We need the skirt that spreads a suction pool cleaner's grip over floor and wall. It turns freely round the foot and must bend over steps and curves, yet not stick fast.

Heights are from the floor, and everything is round one vertical axis. The foot has a groove 97 mm across, open from 10 to 14 mm. The lip below it is 108 across and soft enough to fold; the neck above is 103 across. Two stops on the foot, with undersides at 14.4, reach 66 mm out to the sides.

Water, up to 8 m³/h, flows inward under your part to slots in that lower lip, with grit up to 6 mm. Keep that way open when suction pulls down. The whole may be 500 mm across. Chlorinated water, sand, sun. 50,000 a year.

It has to be soft, tough and proof against standing in water, so I mould it in polyether TPU. The bore is 98 mm, 0.5 mm clear of the groove all round, and the hub is 3 mm thick in the 4 mm groove, so it turns loosely in sandy water.

From the hub the web falls to the floor at 208 mm radius and thins from about 3.5 to 2.5 mm, so the rim bends most easily. The 36 fins, which reach 32 mm above the floor, stand on separate tongues that can bend one by one, and bring the disc to 450 mm. Forty-two holes, from 10.5 mm near the hub to 4.5 at the rim, feed water under the web so that it can't seal itself to the floor.

Suction would pull the web down onto the inlet. Six skids at 60 mm radius reach the floor and keep 8.5 mm open there, enough for 6 mm grit. One skid also takes the sprue, clear of the bore.

The model, in CadQuery:

```python
"""Disc."""

import math
import cadquery as cq

DRAFT = 0.6
SLOPE = math.tan(math.radians(DRAFT))
DISC_R = 225
DISC_BORE_R = 49
HUB_R, HUB_UNDER, HUB_TOP, HUB_STEP = 70, 10.5, 13.5, 0.9
RAMP_R, RAMP_Z = 58, 8.5  # brings the underside down just outside the foot's lower lip
SKIDS, SKID_R, SKID_W = 6, 60, 4.5  # prop the ramp off the floor, and one takes the sprue
RIM_R, TONGUE_R, TONGUE_W, TONGUE_TIP_R, TONGUE_T = 189, 208, 21, 3, 2.5
FINS, FIN_ROOT_R, FIN_HEIGHT, FIN_TIP_R, FIN_T = 36, 170, 32, 7, 2.7
SPIRALS, SPIRAL_W, SPIRAL_H = 6, 1.8, 0.6
SPIRAL = [(81, -32), (98, -58), (120, -85), (145, -107), (166, -123)]  # radius, angle
DISC_HOLES = [(80, 2, 10.5), (92, -22, 9.5), (107, -41, 8.5), (123, -57, 7.5), (139, -71, 6.5), (155, -84, 5.5), (171, -96, 4.5)]  # radius, angle, diameter


def polar(radius, angle):
    return radius * math.cos(math.radians(angle)), radius * math.sin(math.radians(angle))


def between(a, b, at):
    """The value at `at` on the straight line through a and b, each (value, place)."""
    return a[0] + (b[0] - a[0]) * (at - a[1]) / (b[1] - a[1])


def tangent(point, centre, radius, side):
    """Where a line from the point touches a circle, on its right (1) or left (-1)."""
    dx, dy = point[0] - centre[0], point[1] - centre[1]
    angle = math.atan2(dy, dx) + side * math.acos(radius / math.hypot(dx, dy))
    return centre[0] + radius * math.cos(angle), centre[1] + radius * math.sin(angle)


def profile(points, plane="XZ"):
    """A closed outline through points."""
    return cq.Workplane(plane).polyline(points).close()


def turned(points):
    """A profile of (radius, z) points revolved about Z."""
    return profile(points).revolve(360, (0, 0, 0), (0, 1, 0))


def around(part, count, radius=0, start=0):
    """Copies of a part spaced evenly about Z."""
    shape = part.val()
    return cq.Workplane("XY").polarArray(radius, start, 360, count).eachpoint(lambda loc: shape.moved(loc))


def disc_top(radius):
    return between((HUB_TOP - HUB_STEP, HUB_R), (TONGUE_T, TONGUE_R), radius)


def disc_under(radius):
    return between((HUB_UNDER, DISC_BORE_R), (0, TONGUE_R), radius)


def fin():
    """One fin, standing on +x."""
    tip = (DISC_R - FIN_TIP_R, FIN_HEIGHT - FIN_TIP_R)
    root, heel = (FIN_ROOT_R - 1, disc_top(FIN_ROOT_R) - 1), (TONGUE_R - 0.9, TONGUE_T - 0.3)
    top = FIN_T / 2 - 2 * FIN_HEIGHT * SLOPE
    drafted = profile([(-FIN_T / 2, 0), (FIN_T / 2, 0), (top, 2 * FIN_HEIGHT), (-top, 2 * FIN_HEIGHT)], "YZ").extrude(DISC_R + 1)
    return (
        cq.Workplane("XZ")
        .moveTo(*root)
        .lineTo(*tangent(root, tip, FIN_TIP_R, -1))
        .threePointArc((DISC_R, FIN_HEIGHT - FIN_TIP_R), tangent(heel, tip, FIN_TIP_R, 1))
        .lineTo(*heel)
        .close()
        .extrude(FIN_T, both=True)
        .intersect(drafted)
    )


def spirals():
    """The raised spiral lines on the disc's web."""
    outer, inner = [[polar(r + side * SPIRAL_W / 2, a) for r, a in SPIRAL] for side in (1, -1)]
    inner.reverse()
    layer = turned([(HUB_R, disc_top(HUB_R) - 1), (RIM_R, disc_top(RIM_R) - 1), (RIM_R, disc_top(RIM_R) + SPIRAL_H), (HUB_R, disc_top(HUB_R) + SPIRAL_H)])
    spiral = (
        cq.Workplane("XY")
        .moveTo(*outer[0])
        .spline(outer[1:], includeCurrent=True)
        .lineTo(*inner[0])
        .spline(inner[1:], includeCurrent=True)
        .close()
        .extrude(HUB_TOP + 1)
        .intersect(layer)
    )
    return around(spiral, SPIRALS)


# Web, with the hub that runs in the foot's groove and the ramp under it
disc = turned([(DISC_BORE_R, HUB_UNDER), (RAMP_R - 1, HUB_UNDER), (RAMP_R, RAMP_Z), (RAMP_R + 1.5, RAMP_Z), (HUB_R + 3, disc_under(HUB_R + 3)), (TONGUE_R + 1, disc_under(TONGUE_R)),
               (TONGUE_R + 1, disc_top(TONGUE_R + 1)), (HUB_R, disc_top(HUB_R)), (HUB_R - 0.5, HUB_TOP), (DISC_BORE_R, HUB_TOP)])
skid = cq.Workplane(obj=cq.Solid.makeCone(SKID_W / 2 - 0.3, SKID_W / 2, HUB_UNDER))
disc = disc.union(around(skid, SKIDS, SKID_R, 180 / SKIDS))

# Rim with a tongue under each fin
tip_x, tip_y = polar(TONGUE_TIP_R, 65)
tip_x += TONGUE_R - TONGUE_TIP_R
tongue = (
    cq.Workplane("XY", origin=(0, 0, -1))
    .moveTo(RIM_R - 1, -TONGUE_W / 2)
    .lineTo(tip_x, -tip_y)
    .threePointArc((TONGUE_R, 0), (tip_x, tip_y))
    .lineTo(RIM_R - 1, TONGUE_W / 2)
    .close()
    .extrude(HUB_TOP + 2)
)
rim = cq.Workplane("XY", origin=(0, 0, -1)).circle(RIM_R).extrude(HUB_TOP + 2).union(around(tongue, FINS))
disc = disc.intersect(rim).union(around(fin(), FINS)).union(spirals())

# Spiral rows of holes, which keep a film of water under the disc
holes = cq.Workplane("XY")
for radius, angle, diameter in DISC_HOLES:
    holes = holes.polarArray(radius, angle, 360, SPIRALS).circle(diameter / 2)
disc = disc.cut(holes.extrude(HUB_TOP))

result = disc
```
